Fingers must not reach the two V-belts that drive a cutter spindle. This part encloses them all round, between a flat lid above and a flat floor below.

- Datum: the spindle's axis, the lid's underside, and the line to the motor's axis, 376.5 mm away.
- Pulleys with their belts: 97 mm across at the spindle, 157 mm at the motor.
- To tighten the belts, the motor moves up to 20 mm outward, 5 degrees off the line. It moves inward only with the case removed.
- The lowest turning part ends 69 mm below the lid.
- An outer guard leaves radii of 68 mm about the spindle and 108 mm about the motor's present axis.
- The floor is joined to this part for good, and both come off downward to change belts.
- Dusty workshop; no load but its own weight and a chance touch.
- 120 a year.

The wall follows the belts as closely as the motor's travel allows. Its inner radii are 54 mm at the spindle and 84 mm at the motor end, joined by straight sides. The larger arc is centred 396.5 mm from the spindle, where the motor stands when it is fully out. That leaves nearly 6 mm round the small pulley and about 4 mm round the large one, from the present setting to the end of the travel.

It is 72 mm high, which puts the floor 3 mm below the lowest turning part.

A strip of 2 mm mild steel S235, some 1235 mm long, is laser-cut and rolled at both ends of the case. Its two ends meet in the middle of a straight side and are butt welded there, where they lie flat to each other and need no rolling up to the edge. With no flanges or screws of its own, the wall stays clear of the outer guard, by 12 mm at the spindle and at least 2 mm at the motor.

CAD program (CadQuery, mm):

```python
"""Belt case wall. z = 0 is the middle of its height, 36 below the lid's underside."""

import math
import cadquery as cq

THIN_SHEET = 2
PLATE = 6
BARREL_Z = (-110, 105)
MOTOR_X = 375
MOTOR_Y = -33
MOTOR_OUT = 20
BOTTOM_CAP_H = 18
CASE_Z, CASE_SPINDLE_R, CASE_MOTOR_R, CASE_SEAM = (-206, BARREL_Z[0] - BOTTOM_CAP_H - PLATE), 56, 86, 1  # shuts the belts in behind the guard


def polar(r, angle):
    return r * math.cos(math.radians(angle)), r * math.sin(math.radians(angle))


BELT_SPAN = math.hypot(MOTOR_X, MOTOR_Y)
CASE_SPAN = BELT_SPAN + MOTOR_OUT
CASE_SLOPE = 90 + math.degrees(math.asin((CASE_MOTOR_R - CASE_SPINDLE_R) / CASE_SPAN))


def case_plan(inset=0):
    """The belt case's outline, with x from the spindle toward the motor."""
    small = [polar(CASE_SPINDLE_R - inset, angle) for angle in (-CASE_SLOPE, 180, CASE_SLOPE)]
    large = [polar(CASE_MOTOR_R - inset, angle) for angle in (CASE_SLOPE, 0, -CASE_SLOPE)]
    large = [(x + CASE_SPAN, y) for x, y in large]
    return (
        cq.Workplane("XY")
        .moveTo(*small[0])
        .threePointArc(small[1], small[2])
        .lineTo(*large[0])
        .threePointArc(large[1], large[2])
        .close()
    )


def make_belt_case_wall():
    height = CASE_Z[1] - CASE_Z[0]
    rear_x, rear_y = polar((CASE_SPINDLE_R + CASE_MOTOR_R) / 2, CASE_SLOPE)
    seam = (
        cq.Workplane("XY")
        .box(4 * THIN_SHEET, CASE_SEAM, height)
        .rotate((0, 0, 0), (0, 0, 1), CASE_SLOPE)
        .translate((CASE_SPAN / 2 + rear_x, rear_y, 0))
    )
    return (
        case_plan()
        .extrude(height / 2, both=True)
        .cut(case_plan(THIN_SHEET).extrude(height / 2, both=True))
        .cut(seam)  # butt welded
    )


result = make_belt_case_wall()
```
